A flat steel blade slides 60 mm forwards over a sewing machine's table. Under it we need an edge that sweeps a cloth strip onto a suction tray and leaves the strip square to the tray.

Take the blade's front edge as zero and measure to the rear. The sweeping edge must be at 48 mm, where it meets the tray's rear edge at full stroke. The blade is 212 mm wide there; from 68 mm it tapers to a tongue that runs back to the drive. Its underside runs 2 mm above the table. The table's opening for the tray is 208 mm wide, its rear edge lies 1 mm behind the tray's, and the sweeping edge must not drop into it. The guard's slot is 216 mm wide.

The drive pushes with 24 N. The edge must catch thin cloth without scratching the stainless table. 300 a year.

Thin cloth slips under any hard edge that has running clearance, so the wiper has to touch the table. Felt can do that without scratching stainless steel, and its fibres catch the cloth.

It is a strip of 212 x 12 mm, 2.5 mm thick. A 2 mm strip would just fill the gap under the blade. That leaves no squeeze: slightly thin felt or a little wear opens a gap, and thin cloth slips under. At 2.5 mm the felt is squeezed by 0.5 mm, so it presses on the table. It is a soft grade, to keep its drag on the 24 N drive low. At full stroke only its front 1 mm is over the opening. The other 11 mm rides on the table behind, so the edge can't drop in. The free 1 mm springs out by 0.5 mm at most, and the soft felt gives way again as it draws back. The ends alone would not hold it up: the corner radii leave 206 mm of straight edge, less than the 208 mm opening. At 212 mm the strip passes the 216 mm slot with 2 mm on each side.

The straight front edge sits 48 mm behind the blade's edge. The strip ends at 60 mm, within the blade's 68 mm. Its whole top face, about 2,500 mm², is glued to the blade, so 24 N loads the glue with only 0.01 MPa.

The strip is laser-cut with 3 mm corner radii. No die is needed for 300 a year.

The part in build123d (millimetres):

```python
"""Pusher wiper.

y = 0 is 150 mm behind the blade's front edge and +y points to the rear, so the sweeping edge is at y = -102. z = 0 is the table's top. The felt is drawn free: the table squeezes it from 2.5 to 2.
"""

from build123d import *

RIGHT = (1, 0, 0)
BACK = (0, 1, 0)
UP = (0, 0, 1)
ADD = Mode.ADD


def both(half):
    return (-half, half)


PUSHER_STROKE = 60
WELT_Y = -93
TRAY_W = 46
PUSHER_Y = 92
PUSHER_W = 212
FENCE_Y = WELT_Y + TRAY_W / 2 + PUSHER_STROKE - PUSHER_Y
SLIDE_GAP = 2
WIPER_T = 2.5  # 0.5 more than the gap, so that the felt presses on the table


def flat(axis, at):
    return {"X": Plane.YZ.offset(at), "Y": Plane.XZ.offset(-at), "Z": Plane.XY.offset(at)}[axis]


def outline(plane, corners):
    """A sketch from corners (u, v) or (u, v, radius)."""
    with BuildSketch(plane) as sketch:
        Polygon(*(c[:2] for c in corners), align=None)
        for corner in corners:
            if len(corner) > 2 and corner[2]:
                fillet(sketch.vertices().sort_by_distance((*corner[:2], 0))[0], corner[2])
    return sketch.sketch


def rectangle(u, v, r=0):
    return [(u[0], v[0], r), (u[1], v[0], r), (u[1], v[1], r), (u[0], v[1], r)]


def prism(axis, corners, span, mode=ADD):
    extrude(outline(flat(axis, span[0]), corners), span[1] - span[0], dir={"X": RIGHT, "Y": BACK, "Z": UP}[axis], mode=mode)


def block(x, y, z, mode=ADD, r=0):
    prism("Z", rectangle(x, y, r), z, mode)


with BuildPart() as part:
    block(both(PUSHER_W / 2), (FENCE_Y, FENCE_Y + 12), (SLIDE_GAP - WIPER_T, SLIDE_GAP), r=3)

result = part.part
```
